- Job: lead the load of an AGV's two rear casters into the chassis' two lengthwise ribs, and stand under the battery tray.
- Datum: top of the 6 mm steel floor plate, on the vehicle's centreline. The plate is solid for 170 mm to each side.
- The battery tray's underside is 38 mm above the datum.
- The caster housings' inner faces are 160 mm to each side. The casters swivel about axes at 250 mm, and their wheels touch the floor as far out as 275 mm.
- The lengthwise ribs are 8 mm thick and 38 mm high, with inner faces 102 mm to each side. They may be cut from above to half their height.
- Load: up to 3.6 kN upward at each caster.
- All neighbours are weldable steel. The inside of the vehicle can get damp.
- 400 a year.

The rib must cross two others without losing its hold on the casters. I cut it by laser from 8 mm S355, 320 mm long and 38 mm high, so that it fills the space between the housings and reaches up to the tray. It is welded to the housings, the floor plate and the lengthwise ribs.

At each crossing a slot 8.3 mm wide and 19.3 mm deep opens downward, so the rib drops over the lengthwise ribs in a half-lap. The slot belongs at the bottom. A caster pushes its end up, which pulls on the lower side, and there the floor plate runs on unbroken.

The worst moment beside a crossing is 3.6 kN × 165 mm = 590 N m. The 18.7 mm left above the slot works against the floor plate, 32 mm away: 19 kN on 150 mm², or about 125 MPa on average. The strip also bends, which brings its upper edge to about 160 MPa, against a yield of 355 MPa. The welds must join rib and plate for this to hold. Powder coating follows on the finished weldment.

CAD program (FreeCAD, mm):

```python
"""Cross rib, drawn lying flat: x runs across the vehicle, y up from the top of the floor plate, z through the thickness."""

import FreeCAD as App
import Part
from FreeCAD import Vector

FLOOR_Z = 20
FLOOR_T = 6
BASE = FLOOR_Z + FLOOR_T
RIB_T = 8
RIB_LOW = 64
SLOT_PLAY = 0.3
SPINE_X = 102
CASTER_X = 250
POCKET_T = 8
POCKET_HALF = 86

length = 2 * (CASTER_X - POCKET_HALF) - POCKET_T
height = RIB_LOW - BASE
rib = Part.makeBox(length, height, RIB_T, Vector(-length / 2, 0, 0))

slot_w = RIB_T + SLOT_PLAY
slot_h = height + 2 * SLOT_PLAY
slots = [
    Part.makeBox(slot_w, slot_h, RIB_T, Vector(x - slot_w / 2, -slot_h / 2, 0))
    for x in (-SPINE_X - RIB_T / 2, SPINE_X + RIB_T / 2)
]

result = rib.cut(slots)
Part.show(result)
```
